This part joins a tilting screen head to a robot's body and leads its cable. Datum: top of the steel plate it stands on, z up, y rearward.

The 3 mm plate has a 24.3 mm centre hole and four M5 screws from below on a 36 mm circle. The neck passes a collar of 48.8 mm bore, glued into a 54 mm hole in a cover. The tilt axis runs across at z = 142, on an M8 bolt. Friction washers, 24 mm across, press on it from both sides, with their faces 30 mm apart. Outside them swing steel ears of 24 mm radius, and a 5 mm hardened pin, fixed in the neck 16 mm from the axis, 27 degrees below it to the rear, stops them.

A cable with a 14 mm plug comes up through the plate and leaves forward below the hinge. Worst load: 100 N level at the head's top, 289 mm above the plate. In view; 200 a year.

At the foot the load gives 100 x 289 = 29 N m. A 48 mm bar with a 20 mm bore sees about 3 MPa, and stays under 10 MPa at the cable's exit, so stress decides nothing. The interfaces do: 48 mm passes the cover's collar with 0.4 mm to spare all round, and leaves 3.5 mm of metal outside the M5 threads.

I turn it from 6061-T6 bar, with a 24 mm spigot, 4 mm long, to centre it in the plate. The top is a ball of 24 mm radius about the tilt axis. Two flats are then milled to leave the 30 mm tongue. They start 27 mm below the axis, 3 mm below the swinging ears.

The 20 mm bore passes the plug and meets an 18 mm port in the front, 19 mm below the axis, with a flared mouth for the cable. The bolt hole is reamed to 8.1 mm. The pin's hole is reamed to 4.98 mm for a press fit. Black anodising finishes it, with the pin's hole plugged, as the coat would narrow it by 0.01 to 0.02 mm.

The model, in FreeCAD:

```python
"""Neck."""

import math

import FreeCAD as App
import Part
from FreeCAD import Vector

SIDES = (1, -1)  # left, right
PITCH = {3: 0.5, 4: 0.7, 5: 0.8, 8: 1.25, 10: 1.5, 16: 1}
STOUT = 3
TAP_DEPTH = 14
BRIDGE_Z = 812
NECK_D = 48
NECK_BORE = 20
NECK_PILOT = (24, 4)
NECK_PCD = 36
NECK_Z, TILT_Z = BRIDGE_Z + STOUT, 957
TONGUE, TONGUE_DROP, NECK_PORT, NECK_PORT_SINK = 30, 27, (18, 19), 21
HEAD_LEAN = 27
STOP_R = 16
DOWEL_D = 5

X, Y, Z = Vector(1, 0, 0), Vector(0, 1, 0), Vector(0, 0, 1)


def tan(degrees):
    return math.tan(math.radians(degrees))


def cos(degrees):
    return math.cos(math.radians(degrees))


def grid(size, centre=(0, 0)):
    """The four corners of a rectangle."""
    return [(centre[0] + a * size[0] / 2, centre[1] + b * size[1] / 2) for a in SIDES for b in SIDES]


NECK_SCREWS = grid([NECK_PCD * cos(45)] * 2)


def drilled(start, into, d, depth, sink=0, point=False):
    """A hole's cutter, from start along the direction into."""
    corners = [(0, 0), (0, depth + point * d / 2 / tan(59)), (d / 2, depth)]
    corners += [(d / 2, (sink - d) / 2), (sink / 2, 0)] if sink else [(d / 2, 0)]
    profile = Part.makePolygon([Vector(x, 0, z) for x, z in corners + corners[:1]])
    hole = Part.Face(profile).revolve(Vector(0, 0, 0), Z, 360)
    hole.Placement = App.Placement(start, App.Rotation(Z, into))
    return hole


def tapped_blind(start, into, d):
    """A blind thread at its major diameter, and the tap drill's hole beyond it."""
    return [drilled(start, into, d, TAP_DEPTH), drilled(start, into, d - PITCH[d], TAP_DEPTH + 3, point=True)]


NECK_LONG = TILT_Z - NECK_Z
HINGE_BORE, DOWEL_BORE, NECK_LEAD = 8.1, DOWEL_D - 0.02, 0.5  # both reamed and chamfered; the m6 dowel sits 0.02 to 0.03 tight
DOWEL_AT = (STOP_R * cos(HEAD_LEAN), NECK_LONG - STOP_R * cos(90 - HEAD_LEAN))
NECK_BORE_TOP = NECK_LONG - NECK_PORT[1] + 2

r, (pilot, step) = NECK_D / 2, NECK_PILOT
corners = [(0, NECK_LONG + r), (0, -step), (pilot / 2 - 0.5, -step), (pilot / 2, 0.5 - step), (pilot / 2, 0), (r, 0), (r, NECK_LONG)]
spots = [Vector(x, 0, z) for x, z in corners]
dome = Part.Arc(spots[-1], Vector(r * cos(45), 0, NECK_LONG + r * cos(45)), spots[0])
edges = [Part.LineSegment(a, b).toShape() for a, b in zip(spots, spots[1:])] + [dome.toShape()]
neck = Part.Face(Part.Wire(edges)).revolve(Vector(0, 0, 0), Z, 360)

for s in SIDES:  # the hinge's tongue
    width = NECK_D - TONGUE / 2
    x0 = TONGUE / 2 if s > 0 else -NECK_D
    neck = neck.cut(Part.makeBox(width, 2 * r + 2, TONGUE_DROP + r + 1, Vector(x0, -r - 1, NECK_LONG - TONGUE_DROP)))

neck = neck.cut(drilled(Vector(0, 0, -step), Z, NECK_BORE, NECK_BORE_TOP + step, point=True))
for x, y in NECK_SCREWS:
    for hole in tapped_blind(Vector(x, y, 0), Z, 5):
        neck = neck.cut(hole)
for (y, z), d in (((0, NECK_LONG), HINGE_BORE), (DOWEL_AT, DOWEL_BORE)):
    neck = neck.cut(drilled(Vector(TONGUE / 2, y, z), -X, d, TONGUE, d + 2 * NECK_LEAD))
neck = neck.cut(drilled(Vector(0, -r, NECK_LONG - NECK_PORT[1]), Y, NECK_PORT[0], r - 3, NECK_PORT_SINK, point=True))

result = neck
Part.show(result)
```
